Design the fixed half of a shoulder hinge for a small walking robot, 40 a year. Datum: the hinge pin's axis, where it crosses the post's axis. The pin is 1.2 mm steel.

A 2.5 mm post comes up from below. It ends 6.1 mm under the pin in a 45° wedge with a 0.9 mm tip, whose edge lies square to the pin. The moving half has a tongue 3.0 mm wide and 3.4 mm deep. It must come to rest 40° below square to the post and swing up 55° from there. Behind and below the pin, a tail on the tongue sweeps a radius of 3.4 mm. The arm's sleeve, 4.8 mm across, starts 4.5 mm out from the pin.

Two 0.15 mm wires, at up to 90 °C, come off that tail 1.0 mm either side of centre. They must pass down behind the post and leave backward, 30 to 36° off its line, sliding at each stroke and bent no tighter than 7.5 mm radius. Seen along the post, the outer wire leaves within 4° of straight back, and the inner one 23 to 25° toward the robot's middle. One part serves both shoulders. The pin presses with up to 15 N.

Curved wire guides, a fork and a blind socket in a piece this small leave printing as the sensible route, in a clear resin that stands the wire's heat.

The fork is 5.0 mm wide with a 3.2 mm gap, so each ear is 0.9 mm thick. The countersunk one bears 7.5 / (0.6 x 1.2) = 10 MPa. Both ears are drilled in one pass to 1.25 mm, so that they line up. The gap's floor slopes at the arm's resting angle and is the stop. The front of the post's sleeve is cut back 0.7 mm, so that only this floor meets the arm.

Behind the post, each wire runs through a slot whose back wall is a bell of 7.5 mm radius. The bell curves through 35° below its waist, and the steepest exit is 35.7°. The wire still clears the bell's lower edge, since its stiffness (28 GPa, so 0.7 N mm²) lifts it off sooner: at the 3.9 N of a blocked arm by sqrt(0.7 / 3.9) / 7.5 = 0.056 rad, or 3°. The bells are polished and painted with PTFE, since the wire slides there. The post's socket is 2.6 mm in a 4.8 mm sleeve, with a vee for the wedge.

The model, in build123d:

```python
"""Post knuckle. About the shoulder pin; the post comes from below. The fork's ears hold the pin, and its sloping floor is the arm's stop."""

import math
from build123d import *

RIGHT, LEFT = 1, -1
SIDES = (RIGHT, LEFT)
# The post stands on the truss, the robot's leaning frame of 4 mm sheet. The truss's sizes serve only to find the arm's resting angle
SHEET = 4.0
TRUSS_LEAN = 38.5  # from the floor
BLOCK_X = 29.5
ROOT_Y = 80.5  # from the truss's feet to the root pin, which holds the post's lower end
ROOT_DEPTH = 2.0  # of the root pin, below the truss's upper face
DOWEL = 2.5
POST_RAKE, POST_TILT = 2.0, 4.0  # backward, inward
SPLAY = 4.0  # each arm points outward
POST_SPAN = 47.5  # root pin to shoulder pin
ARM_SPAN = 102.0  # shoulder pin to knee
SHIN_SPAN = 36.5  # knee to sole
KNEE_BEND = 50.0
PAD_D = 2.7
SLEEVE, SLEEVE_ROUND = 4.8, 0.4  # and the blend on its rim
BORE = DOWEL + 0.1  # glue gap
LEAD_IN = 0.3  # at the mouths of the socket and the pin hole
SOCKET_FLOOR = 0.8
WEDGE_TIP, WEDGE_ROOM = 0.9, 0.1  # posts and arms end in two flats at 45 degrees, which clock them in their sockets
POST_SOCKET = (5.3, 11.5)  # from the shoulder pin: closed end, mouth
ARM_SOCKET = (4.5, 10.2)
FORK_GAP = 3.2
FORK_WIDTH = 5.0
EAR, TONGUE_DEPTH = 1.8, 3.4  # the fork's radius round the pin, and the tongue from top to bottom
FORK_FRONT, FORK_FOOT, FORK_TAPER = 1.4, 3.6, 2.3  # its front and width where it runs into the sleeve, and the height of that taper
TAIL_ROOM, TAIL_ROOM_FRONT, HUB_ROOM = 3.6, 0.5, 2.0  # in the fork: the tail's radius and its end ahead of the pin, the hub's radius
RELIEF = 0.7  # off the front of the post's sleeve, so that only the stop meets the arm
GUIDE_D, GUIDE_WEB = 2.5, 1.2
GUIDE_X, GUIDE_OFFSET, GUIDE_ROOT = 1.35, 3.2, 2.7  # the tubes' axes, and how far out the knuckle's body carries them
GUIDE_BORE = 0.8
BELL_RADIUS, BELL_IN, BELL_OUT = 7.5, 20.0, 35.0  # and its angles above and below the waist
BELL_X, BELL_OFFSET = 1.2, 2.4  # its axis
BELL_WEB, BELL_WEB_DEPTH = 4.2, 2.1  # closes the crease between the guides and the post's sleeve
BELL_SLOT, BELL_SPLAY = 1.0, 10.0  # it is a slot, turned outward to point between the ways its wire leaves on a right and on a left shoulder
POST_GUIDE = (0.6, 9.0)
PIN_HOLE = 1.25
BELL_WAIST = POST_GUIDE[1] - BELL_RADIUS * math.sin(math.radians(BELL_OUT))  # below the shoulder pin
ON_BASE = (Align.CENTER, Align.CENTER, Align.MIN)


def spot(frame, x=0.0, y=0.0, z=0.0):
    return (frame * Pos(x, y, z)).position


def way(frame, x, y, z):
    return (spot(frame, x, y, z) - spot(frame)).normalized()


ROBOT = Rot(0, 0, 180)
TRUSS = ROBOT * Rot(TRUSS_LEAN, 0, 0)


def root(side):
    return TRUSS * Pos(side * BLOCK_X, ROOT_Y, SHEET - ROOT_DEPTH)


def post_lean(side):
    return Rot(POST_RAKE - TRUSS_LEAN, 0, 0) * Rot(0, -side * POST_TILT, 0) * Rot(0, 0, -side * SPLAY)


def shoulder(side):
    return root(side) * post_lean(side) * Pos(0, 0, POST_SPAN)


def resting_droop():
    """The arm's angle below the square of its post at which the pad lies on the floor."""
    low, high = 20.0, 60.0
    while high - low > 1e-4:
        droop = (low + high) / 2
        sole = shoulder(RIGHT) * Rot(-droop, 0, 0) * Pos(0, ARM_SPAN, 0) * Rot(-KNEE_BEND, 0, 0) * Pos(0, SHIN_SPAN, 0)
        above = sole.position.Z > PAD_D / 2 * math.sqrt(1 - way(sole, 0, 1, 0).Z ** 2)
        low, high = (droop, high) if above else (low, droop)
    return low


DROOP = resting_droop()


def socket_room(floor, mouth, wedge=True):
    """The room for a dowel, along z, with its lead-in. Pushed home, a wedge's flats bed in the vee without play, and its tip stays free."""
    bottom = floor - WEDGE_ROOM * wedge
    with BuildPart() as room:
        with BuildSketch(Plane.XZ):
            Polygon((0, bottom), (BORE / 2, bottom), (BORE / 2, mouth - LEAD_IN), (BORE / 2 + LEAD_IN, mouth), (0, mouth), align=None)
        revolve(axis=Axis.Z)
        if wedge:
            with BuildSketch(Plane.XZ):
                with Locations((0, floor - WEDGE_TIP / 2)):
                    Polygon((0, 0), (BORE, 0), (BORE, BORE), align=None)
                    Polygon((0, 0), (-BORE, BORE), (-BORE, 0), align=None)
            extrude(amount=BORE, both=True, mode=Mode.SUBTRACT)
    return room.part


def sleeve(start, mouth):
    """The outside of a socket, along z, with its rim blended."""
    with BuildPart() as body:
        with Locations((0, 0, start)):
            Cylinder(SLEEVE / 2, mouth - start, align=ON_BASE)
        fillet(body.edges().sort_by(Axis.Z)[-1], SLEEVE_ROUND)
    return body.part


def guide_section():
    """Two guide tubes on the web that joins them to their knuckle."""
    with BuildSketch() as section:
        with Locations((0, GUIDE_OFFSET)):
            Rectangle(2 * GUIDE_X, GUIDE_WEB, align=(Align.CENTER, Align.MAX))
            with GridLocations(2 * GUIDE_X, 0, 2, 1):
                Circle(GUIDE_D / 2)
    return section.sketch


def bell(hand):
    """The wire's way through a post guide: a slot whose back wall is the bell."""
    axis, waist = Pos(hand * BELL_X, -BELL_OFFSET, 0), (GUIDE_BORE / 2, -BELL_WAIST)
    with BuildPart() as way_through:
        with BuildSketch(axis * Plane.XZ.location):
            with BuildLine():
                above, below = JernArc(waist, (0, 1), BELL_RADIUS, -BELL_IN), JernArc(waist, (0, -1), BELL_RADIUS, BELL_OUT)
                Polyline(above @ 1, ((above @ 1).X, 0), (0, 0), (0, -POST_GUIDE[1]), below @ 1)
            make_face()
        revolve(axis=Axis(axis.position, (0, 0, 1)))
        with BuildSketch(axis * Rot(0, 0, hand * BELL_SPLAY)):
            with Locations((0, -GUIDE_D / 2)):
                SlotCenterToCenter(GUIDE_D, BELL_SLOT, rotation=90)
        extrude(amount=-POST_SOCKET[1], mode=Mode.INTERSECT)
    return way_through.part


guides, outside, room = guide_section(), sleeve(*POST_SOCKET), socket_room(POST_SOCKET[0] + SOCKET_FLOOR, POST_SOCKET[1])
bores = [bell(hand) for hand in SIDES]
with BuildPart() as knuckle:
    with BuildSketch(Plane.YZ):
        Circle(EAR)
        Polygon((EAR, 0), (-EAR, 0), (-GUIDE_ROOT, -POST_GUIDE[0]), (-GUIDE_ROOT, -POST_SOCKET[0]), (FORK_FRONT, -POST_SOCKET[0]), align=None)
    extrude(amount=FORK_WIDTH / 2, both=True)
    with BuildSketch(Plane.XZ):
        with Locations((FORK_WIDTH / 2, -POST_SOCKET[0])):
            Polygon((0, 0), (0, FORK_TAPER), ((FORK_FOOT - FORK_WIDTH) / 2, 0), align=None)
        mirror(about=Plane.YZ)
    extrude(amount=SLEEVE, both=True, mode=Mode.SUBTRACT)
    with Locations(Rot(180, 0, 0)):
        add(outside)
    with BuildSketch(Plane.YZ):
        with Locations((SLEEVE / 2, -POST_SOCKET[0])):
            Polygon((0, 0), (-RELIEF, 0), (0, -RELIEF), align=None)
    extrude(amount=SLEEVE / 2, both=True, mode=Mode.SUBTRACT)
    with BuildSketch(Plane((0, 0, -POST_GUIDE[0]), x_dir=(1, 0, 0), z_dir=(0, 0, -1))):
        add(guides)
        with Locations((0, GUIDE_OFFSET)):
            Rectangle(BELL_WEB, BELL_WEB_DEPTH, align=(Align.CENTER, Align.MAX))
    extrude(amount=POST_GUIDE[1] - POST_GUIDE[0])
    with BuildSketch(Plane.YZ):
        Circle(TAIL_ROOM)
        with Locations((TAIL_ROOM_FRONT, 0)):
            Rectangle(TAIL_ROOM, 2 * TAIL_ROOM, align=(Align.MIN, Align.CENTER), mode=Mode.SUBTRACT)
        Circle(HUB_ROOM)
        with Locations(Rot(0, 0, -DROOP)):
            Rectangle(ARM_SOCKET[0], TONGUE_DEPTH, align=(Align.MIN, Align.CENTER))
    extrude(amount=FORK_GAP / 2, both=True, mode=Mode.SUBTRACT)
    with Locations(Plane((-FORK_WIDTH / 2, 0, 0), z_dir=(-1, 0, 0))):
        CounterSinkHole(PIN_HOLE / 2, PIN_HOLE / 2 + LEAD_IN, depth=FORK_WIDTH, counter_sink_angle=90)
    add(bores, mode=Mode.SUBTRACT)
    with Locations(Rot(180, 0, 0)):
        add(room, mode=Mode.SUBTRACT)

result = knuckle.part
```
